A dust bin works under 2,000 Pa of suction, and its lid must not let air in. The seal goes between them.

Take the bin's centre as datum. The rim is a rectangle, x ±73 and y ±40, with outer corners of radius 5 and a wall 1.8 mm thick. With the lid latched, 1.0 mm remains between rim and lid. Stiffening ribs under the lid begin 3.6 mm in from its edge. The seal stays on the lid when that is lifted off. Two small snap latches, on the short sides, hold everything closed, so the seal must push back gently: no more than about 10 N in all.

It meets dust and fingers every few days. We need 150,000 a year.

A soft closed frame of sponge suits a low pressure and weak latches; solid rubber would need far more force for the same squeeze. I take 1.5 mm sheet, which the 1.0 mm gap compresses by a third. That leaves room for an uneven rim.

At about 10 kPa, the 1.8 mm rim presses on roughly 452 × 1.8 = 814 mm², so the seal pushes back with 8 N.

The frame is 146 x 80 mm with 5 mm outer corners, like the rim. It is 3.4 mm wide: nearly twice the rim, and 0.2 mm short of the ribs. The extra 1.6 mm all lies inside the rim, so when the lid shifts, it keeps the full contact only on the side where the frame moves outward. On the opposite side the contact narrows by the shift: 0.3 mm leaves 1.5 mm of the 1.8 mm, which still seals. The extra width also gives the adhesive on the lid's side more area.

A flat shape of one thickness is cut from sheet with a steel-rule die.

The part in FreeCAD (millimetres):

```python
"""Cover seal."""

import FreeCAD as App
import Part
from FreeCAD import Vector

BIN_X = 73
BIN_Y = (-6, 74)
SEAL_T = 3
COVER_SEAL_T = 1.5
COVER_SEAL_W = 3.4


def rounded_block(length, width, t, r):
    block = Part.makeBox(length, width, t, Vector(-length / 2, -width / 2, 0))
    corners = [e for e in block.Edges if e.BoundBox.ZLength > t / 2]
    return block.makeFillet(r, corners)


def gasket(length, width, open_length, open_width, t=SEAL_T, r=2):
    seal = rounded_block(length, width, t, r)
    if open_length:
        seal = seal.cut(rounded_block(open_length, open_width, t, 2))
    return seal


COVER_SEAL = (2 * BIN_X, BIN_Y[1] - BIN_Y[0], 2 * (BIN_X - COVER_SEAL_W), BIN_Y[1] - BIN_Y[0] - 2 * COVER_SEAL_W, COVER_SEAL_T, 5)

result = gasket(*COVER_SEAL)
Part.show(result)
```
